In a robot joint this shaft carries a motor's rotor and drives a strain wave gear at up to 3,030 rpm and 2.8 Nm, round a 25 mm tube that doesn't turn with it. Measured from its front face, it holds the gear's wave generator (35 mm bore, 9 mm long, four M3 screws on a 41 mm circle, runout at most 0.02 mm), a 32 × 4 mm bearing inside the front end with a 1 mm spring washer behind it, a 30 × 42 × 7 mm bearing from 22 mm with a 1.5 mm snap ring after it, a lip seal on 30 mm diameter from 31 to 35 mm, a bonded rotor hub of 29 mm bore from 42.5 to 80.4 mm, and an encoder disc of the same bore up to 84 mm. Three go into each robot, 7,500 a year.

The tube sets the bore at 26 mm, so hollow bar in 42CrMo4 saves most of the drilling. The shaft is turned, with its seats ground.

The wall behind the seal is only about 1.5 mm. At 2.8 Nm the shear there is 2,800 × 14.48 / 24,190 = 1.7 MPa, so torque isn't a worry.

To keep the shaft short, the front bearing sits inside the wave generator's pilot. The generator is tight on that pilot and screwed to a 2.5 mm collar. The bearing needs 0.006 mm of play in its cup, so that the spring washer can push it, and this play stays well inside the 0.02 mm of runout. But the pilot is 0.006 mm larger than the generator's bore, its wall round the cup is only 1.5 mm, and the much thicker generator squeezes the cup about 0.005 mm smaller. A cup of 32.006 mm would keep only 0.001 mm of play, too little to be sure that the bearing slides. The cup is therefore ground to 32.011 mm, and the bearing is gauged to it with the generator on.

Diameters fall from collar to tail: 32 mm as a shoulder for the rear bearing, 30 for bearing and seal, and just under 29 for hub and disc. The rear parts slide on from one end, and the last step stops the hub at 42.5 mm.

The part in FreeCAD (millimetres):

```python
"""Large motor shaft. Hollow. The wave generator sits tight on its pilot and is screwed to its collar; the front bearing floats inside the pilot, and the rear one lies between a shoulder and a snap ring.
Generator and front bearing are matched to the shaft by gauging, the bearing with the generator on. The float is then the only play between wave generator and circular spline: 0.006 of runout, where the gear allows 0.02."""

import math
import FreeCAD as App
import Part
from FreeCAD import Vector

SLIP = 0.02
SEAT = 0.006
FLOAT = 0.003
CUP_SQUEEZE = 0.0025  # on the radius: the tight generator closes the front bearing's cup by this much
LEAD = 0.4  # lead-in chamfer
CLEAR = {2: 2.2, 2.5: 2.7, 3: 3.4, 4: 4.5, 5: 5.5, 6: 6.6}
POST = 16
FRONT_T = 4
PRELOAD_T = 1
COLLAR_T = 2.5
WAVE_SCREWS = 4
RETAINER_DEEP = 0.5
RETAINER_PLAY = 0.05
HEAD = (12, 16, 3)
HEAD_GAP = 0.5
DISC_T = 0.6
DISC_HUB = 3.6


class Large:
    """The sizes of the large joint, and the levels along the axis that follow from them."""

    step = 135.85  # from the port's axis to the next joint's axis
    lip = 69
    flange_t = 6
    # strain wave unit of size 25, with its crossed roller bearing
    spline_t, race_t, brim_t = 8, 20.7, 3.3
    wave_bore, wave_t, wave_circle, wave_screw = 17.5, 9, 20.5, 3
    # shafts, bearings and seal as radius and width
    tube, shaft, front_bearing, bearing_t = 12.5, 15, 16, 7
    seal_t, plate_t, retainer_t = 4, 5, 1.5
    # motor and brake
    stack_t, turns = 23, 6

    seat = lip - flange_t  # floor of the port's recess
    face = seat - step  # outer face of the output flange
    spline = face + flange_t
    nose = spline + 2  # front end of the motor shaft
    race = spline + spline_t
    brim = race + race_t
    plate = brim + brim_t
    shelf = plate + plate_t
    rear = shelf - seal_t - 0.5 - retainer_t - bearing_t
    stack = shelf + 1.5 + turns
    deck = stack + stack_t + turns - 3  # top of the stator's seat
    encoders = deck + POST
    disc = encoders - HEAD[2] - HEAD_GAP - DISC_T


def polar(r, angle, z):
    return Vector(r * math.cos(math.radians(angle)), r * math.sin(math.radians(angle)), z)


def circle_of(r, count, z):
    return [polar(r, 360 * (k + 0.5) / count, z) for k in range(count)]


def half_section(*corners):
    """The sketch of a round piece: corners (radius, z) or (radius, z, chamfer) about the z axis."""
    places = [Vector(corner[0], 0, corner[1]) for corner in corners]
    points = []
    for k, corner in enumerate(corners):
        here = places[k]
        if corner[2:]:
            neighbours = (places[k - 1], places[(k + 1) % len(places)])
            points += [here + (n - here).normalize() * corner[2] for n in neighbours]
        else:
            points.append(here)
    return Part.Face(Part.makePolygon(points + [points[0]]))


def wave_screw_holes(j):
    return [Part.makeCylinder(CLEAR[j.wave_screw] / 2, COLLAR_T, p) for p in circle_of(j.wave_circle, WAVE_SCREWS, j.wave_t)]


j = Large

pilot, cup, collar, neck = j.wave_bore + SEAT / 2, j.front_bearing + FLOAT + CUP_SQUEEZE, j.wave_circle + j.wave_screw, j.shaft + 1
journal, tail, bore, floor, back = j.shaft + SEAT / 2, j.shaft - 0.5 - SLIP, j.tube + 0.5, FRONT_T + PRELOAD_T, j.wave_t + COLLAR_T
rear, stack, long = (z - j.nose for z in (j.rear, j.stack, j.disc + DISC_HUB))
groove, clip, clip_top = j.shaft - RETAINER_DEEP, rear + j.bearing_t, rear + j.bearing_t + j.retainer_t + RETAINER_PLAY
profile = half_section((cup, 0, 0.3), (pilot, 0, 0.3), (pilot, j.wave_t), (collar, j.wave_t), (collar, back, LEAD), (neck, back), (neck, rear), (journal, rear),
                       (journal, clip), (groove, clip), (groove, clip_top), (journal, clip_top),
                       (journal, stack, 0.2), (tail, stack), (tail, long, 0.3), (bore, long, 0.3), (bore, floor), (cup, floor))
shaft = profile.revolve(Vector(0, 0, 0), Vector(0, 0, 1), 360)
shaft = shaft.cut(wave_screw_holes(j))

result = shaft
Part.show(result)
```
